This bracket joins a shading ring to the bar that carries it, and sets the ring square to that bar. Datum: the ring's centre, Z along its axis, X to the right.

- Ring: inside radius 238 mm, wall 2 mm, from Z -22 to +22. Its lower rim reaches out to radius 258. The corner between wall and rim is rounded, to 4 mm on the bracket's side. 4 mm rivets are planned at 4 and 22 degrees from X: at each angle one through the wall at Z 7, and one through the rim at radius 250.
- Bar: parallel to Z, ending at Z 22. Its inward face is at X 210, centred on Y 60 and 12 mm wide to its sharp corners, with 45 degree bevels 9 mm deep on both sides. Inside the bracket those corners are cut away 0.8 mm deep to clear its bends, which leaves a 9.8 mm land. Two M5 threads are at Z ±10.

The bracket takes half of 45 N of wind, and a hand pushing the ring. It must not shine in the sun. 200 a year, no press tools.

Screw holes have play, so the bar's bevels must do the aligning. The bracket is a V that wraps them over 41.5 mm of length. Its flat is 0.1 mm narrower than the bar's, both taken to the sharp corners, so the flanks touch first and the two M5 screws draw it down tight.

From the V, two flat feet lie against the ring's wall as chords, only 0.25 mm off it in the middle. At each foot a 16.5 mm tab folds out under the lower rim. The rivets thus hold in two planes, and the ring cannot rock on its wall rivets alone.

I use 2.5 mm 5052-H32 sheet, which bends to an inside radius of one thickness without a press tool. It is laser cut, bent on a brake, drilled and black anodised. The V starts 2.5 mm above the ring's lower edge, to leave room for the tabs' bends. Those bends carry the wind load and should be tested first.

The model, in OpenSCAD:

```openscad
// Right bracket. The origin is the ring's centre.

$fn = 96;

M5_CLEAR = 5.5;
SPAN = 450; // over both sliding bars
SLIDE_T = 15;
RIDGE_W = 12;
RING_SCREW_PITCH = 20;
RIDGE_X = SPAN / 2 - SLIDE_T;
DETECTOR_OFF = -60;
RING_ID = 476;
RING_W = 44;
WALL = 2;
SHEET = 2.5; // the brackets' gauge, for a hand's force on the ring
BEND_R = 2.5;
RIVET_HOLE = 4.2; // at the blind end
RIVET_PLAY_HOLE = 4.5; // under the head
RIVET_ANGLES = [4, 22];
WALL_RIVET_Z = 7;
RIM_RIVET_R = 250;
PINCH = 0.1; // the bracket's V is tight on the bar's bevels, which set the ring square
CROWN_W = RIDGE_W - PINCH + SHEET * tan(45 / 2); // at the middle of the sheet
FOOT_END = 11;
TAB_W = 16.5;
TAB_END_R = 256;
BRACKET_CORNER_R = 1.5;
FOOT_R = sqrt(pow(RING_ID / 2, 2) - pow(FOOT_END, 2)); // the flat foot is a chord of the ring
WALL_GRIP = RING_ID / 2 + WALL - FOOT_R + SHEET;
BRACKET_BOTTOM = -RING_W / 2 + BEND_R;
BRACKET_TOP = RING_W / 2;
FEET = [[-1, RIVET_ANGLES[0]], [1, RIVET_ANGLES[1]]]; // way along the ring, angle
EPS = 0.01;

// The arc of radius r that rounds the corner b between a and c.
function corner_arc(a, b, c, r) =
    let (
        u = (a - b) / norm(a - b),
        v = (c - b) / norm(c - b),
        half = acos(u * v) / 2,
        centre = b + (u + v) / norm(u + v) * r / sin(half),
        start = b + u * r / tan(half) - centre,
        from = atan2(start[1], start[0]),
        sweep = sign(cross(-u, v)) * (180 - 2 * half),
        steps = ceil($fn * abs(sweep) / 360)
    )
    [for (i = [0:steps]) centre + r * [cos(from + sweep * i / steps), sin(from + sweep * i / steps)]];

// A closed outline with a radius for each corner, 0 for a sharp one.
function rounded(points, radii) =
    let (n = len(points))
    [for (i = [0:n - 1])
        each (radii[i] == 0
            ? [points[i]]
            : corner_arc(points[(i + n - 1) % n], points[i], points[(i + 1) % n], radii[i]))];

// Half of the sheet, in the ring's plane: crown, knee, toe.
function half_corners(way, angle, out) =
    let (
        foot_r = FOOT_R - SHEET / 2 + out,
        half_crown = CROWN_W / 2 - out * tan(45 / 2),
        crown = [RIDGE_X - SHEET / 2 + out, -DETECTOR_OFF + way * half_crown],
        flank = [1, way],
        outward = [cos(angle), sin(angle)],
        along = [-sin(angle), cos(angle)],
        knee = crown + flank * ((foot_r - crown * outward) / (flank * outward)),
        toe = outward * foot_r + along * (way * FOOT_END)
    )
    [crown, knee, toe];

// The right bracket's sheet, in the ring's plane: foot, flank, crown, flank, foot.
// out is the way outward from its middle.
function bracket_corners(out) =
    let (
        a = half_corners(FEET[0][0], FEET[0][1], out),
        b = half_corners(FEET[1][0], FEET[1][1], out)
    )
    [a[2], a[1], a[0], b[0], b[1], b[2]];

module bent_sheet() {
    front = bracket_corners(SHEET / 2);
    back = bracket_corners(-SHEET / 2);
    inner = BEND_R;
    outer = BEND_R + SHEET;
    translate([0, 0, BRACKET_BOTTOM])
        linear_extrude(BRACKET_TOP - BRACKET_BOTTOM)
            polygon(rounded(
                concat(front, [for (i = [5:-1:0]) back[i]]),
                [0, outer, inner, inner, outer, 0, 0, inner, outer, outer, inner, 0]
            ));
}

// what the rounding takes off a foot's top corner
module foot_corner(way) {
    translate([FOOT_R - SHEET - EPS, 0, 0])
        rotate([90, 0, 90])
            linear_extrude(SHEET + 2 * EPS)
                difference() {
                    translate([way * FOOT_END, BRACKET_TOP])
                        square(2 * BRACKET_CORNER_R, center = true);
                    translate([way * (FOOT_END - BRACKET_CORNER_R), BRACKET_TOP - BRACKET_CORNER_R])
                        circle(BRACKET_CORNER_R);
                }
}

module tab(way) {
    translate([0, way * (FOOT_END - TAB_W / 2), 0])
        intersection() {
            // the bend, from the side
            rotate([90, 0, 0])
                linear_extrude(TAB_W + 2, center = true)
                    polygon(rounded(
                        [
                            [FOOT_R, 0],
                            [FOOT_R, -RING_W / 2],
                            [TAB_END_R + 1, -RING_W / 2],
                            [TAB_END_R + 1, -RING_W / 2 - SHEET],
                            [FOOT_R - SHEET, -RING_W / 2 - SHEET],
                            [FOOT_R - SHEET, 0]
                        ],
                        [0, BEND_R, 0, 0, BEND_R + SHEET, 0]
                    ));
            // the outline, from above
            linear_extrude(2 * RING_W, center = true)
                polygon(rounded(
                    [
                        [FOOT_R - 2 * SHEET, -TAB_W / 2],
                        [TAB_END_R, -TAB_W / 2],
                        [TAB_END_R, TAB_W / 2],
                        [FOOT_R - 2 * SHEET, TAB_W / 2]
                    ],
                    [0, BRACKET_CORNER_R, BRACKET_CORNER_R, 0]
                ));
        }
}

module rivet_holes() {
    // wall rivet
    translate([FOOT_R - SHEET - EPS, 0, WALL_RIVET_Z])
        rotate([0, 90, 0])
            cylinder(d = RIVET_HOLE, h = WALL_GRIP + EPS);
    // rim rivet
    translate([RIM_RIVET_R, 0, -RING_W / 2 - SHEET - EPS])
        cylinder(d = RIVET_PLAY_HOLE, h = SHEET + 2 * EPS);
}

module screws() {
    for (z = [-1, 1] * RING_SCREW_PITCH / 2)
        translate([RIDGE_X - SHEET - EPS, -DETECTOR_OFF, z])
            rotate([0, 90, 0])
                cylinder(d = M5_CLEAR, h = SHEET + 2 * EPS);
}

difference() {
    union() {
        // the bent sheet
        bent_sheet();

        // the tabs under the ring's rim
        for (foot = FEET)
            rotate(foot[1])
                tab(foot[0]);
    }

    // the feet's top corners, and the rivet holes
    for (foot = FEET)
        rotate(foot[1]) {
            foot_corner(foot[0]);
            rivet_holes();
        }

    // the crown's two screws
    screws();
}
```
